A 36 mm floor wheel is clamped together from two halves, and this is the outer one, 90 a year for indoor use. From the parting plane and the wheel's axis: eight rollers, 6.2 mm across, 6 mm long and bored 1.6 mm, are strung on a 0.8 mm wire hoop of 14.9 mm radius that lies in that plane, with ends 6 degrees apart midway between two rollers. A 4.4 mm sleeve passes through the middle, three M1.6 screws at 4.1 mm radius clamp the halves, and a fixed bridge leaves 3.5 mm of depth. One roller may carry 3 N, and between rollers the floor comes within 16.9 mm of the axis.

The disc has to hold the wire, leave the rollers free and stay off the floor. A 33 mm diameter keeps it 0.4 mm clear between rollers, and 3 mm of thickness keeps it inside the bridge.

Half of a 1 mm groove takes the wire on the lands between rollers. A land stands between the wire's ends and stops the hoop from creeping round. Each roller has a through notch, 6.6 mm along the rim for 0.3 mm of play at each end, open at the rim and cut in to 11.1 mm from the axis, 0.7 mm clear of the roller, which hangs loose on its wire. Small lead-ins help the second half drop over eight rollers at once.

Notches and groove together would be slow to mill, so it is sintered PA12, with the groove upward where it comes out sharpest. A ring is hollowed 2 mm deep to save mass, leaving a 1 mm web and a full-depth 12 mm boss under the screws.

The model, in FreeCAD:

```python
"""Outer disc."""

import FreeCAD as App
import Part
from FreeCAD import Vector

WHEEL_R = 18
ROLLERS = 8
ROLLER_D = 6.2
ROLLER_W = 6
ROLLER_BORE, HOOP_WIRE, HOOP_GAP, HOOP_PLAY = 1.6, 0.8, 6, 0.2  # the rollers are beads on a hoop of wire, whose ends stand so many degrees apart
ROLLER_CIRCLE = WHEEL_R - ROLLER_D / 2
DISC_D, DISC_T, ROLLER_PLAY, LEAD_IN = 33, 3, 0.3, 0.3
DISC_HOLES = ((6.5, 6, 2), (12.8, ROLLERS, 1.5))  # radius, number, diameter
DISC_BOSS_D, DISC_POCKET_D, DISC_WEB = 12, 20, 1  # each disc is hollowed from the parting face
WHEEL_SCREW_HOLE = 2
WHEEL_SCREW_R = 4.1
WHEEL_SCREWS = 3
SLEEVE_D = 4.4
ORIGIN, Z = Vector(0, 0, 0), Vector(0, 0, 1)


def hoop(d, gap, gap_at):
    """A ring of round section on the rollers' circle, open by so many degrees."""
    circle = Part.makeCircle(d / 2, Vector(ROLLER_CIRCLE, 0, 0), Vector(0, -1, 0))
    ring = Part.Face(Part.Wire(circle)).revolve(ORIGIN, Z, 360 - gap)
    return ring.rotated(ORIGIN, Z, gap_at + gap / 2)


def polar(shape, radius, count, start=0):
    """Copies of a shape, evenly spaced on a circle and turned with it."""
    moved = shape.translated(Vector(radius, 0, 0))
    return [moved.rotated(ORIGIN, Z, start + i * 360 / count) for i in range(count)]


def rectangle(length, width, z):
    """A centred rectangular wire at height z."""
    x, y = length / 2, width / 2
    return Part.makePolygon([Vector(-x, -y, z), Vector(x, -y, z), Vector(x, y, z), Vector(-x, y, z), Vector(-x, -y, z)])


def drill(d):
    """A cutter for a hole through the disc."""
    return Part.makeCylinder(d / 2, 3 * DISC_T, Vector(0, 0, -DISC_T))


pocket_depth = DISC_T - DISC_WEB
side = 1

notch = (ROLLER_D + ROLLER_BORE - HOOP_WIRE + 2 * ROLLER_PLAY, ROLLER_W + 2 * ROLLER_PLAY)
groove = hoop(HOOP_WIRE + HOOP_PLAY, HOOP_GAP - 2, side * 180 / ROLLERS)

p = Part.makeCylinder(DISC_D / 2, DISC_T)
p = p.makeChamfer(0.8, [e for e in p.Edges if e.CenterOfMass.z > DISC_T - 0.01])

box = Part.makeBox(*notch, 3 * DISC_T, Vector(-notch[0] / 2, -notch[1] / 2, -DISC_T))
p = p.cut(polar(box, ROLLER_CIRCLE, ROLLERS))

lead_in = Part.makeLoft([rectangle(*(size + 2 * LEAD_IN for size in notch), 0), rectangle(*notch, LEAD_IN)], True, True)
p = p.cut(polar(lead_in, ROLLER_CIRCLE, ROLLERS))
p = p.cut(groove)

pocket = Part.makeCylinder(DISC_POCKET_D / 2, pocket_depth).cut(Part.makeCylinder(DISC_BOSS_D / 2, pocket_depth))
p = p.cut(pocket)

p = p.cut(drill(SLEEVE_D + 0.2))
p = p.cut(polar(drill(WHEEL_SCREW_HOLE), WHEEL_SCREW_R, WHEEL_SCREWS))
for radius, count, d in DISC_HOLES:
    p = p.cut(polar(drill(d), radius, count, 180 / count))

result = p.removeSplitter()
Part.show(result)
```
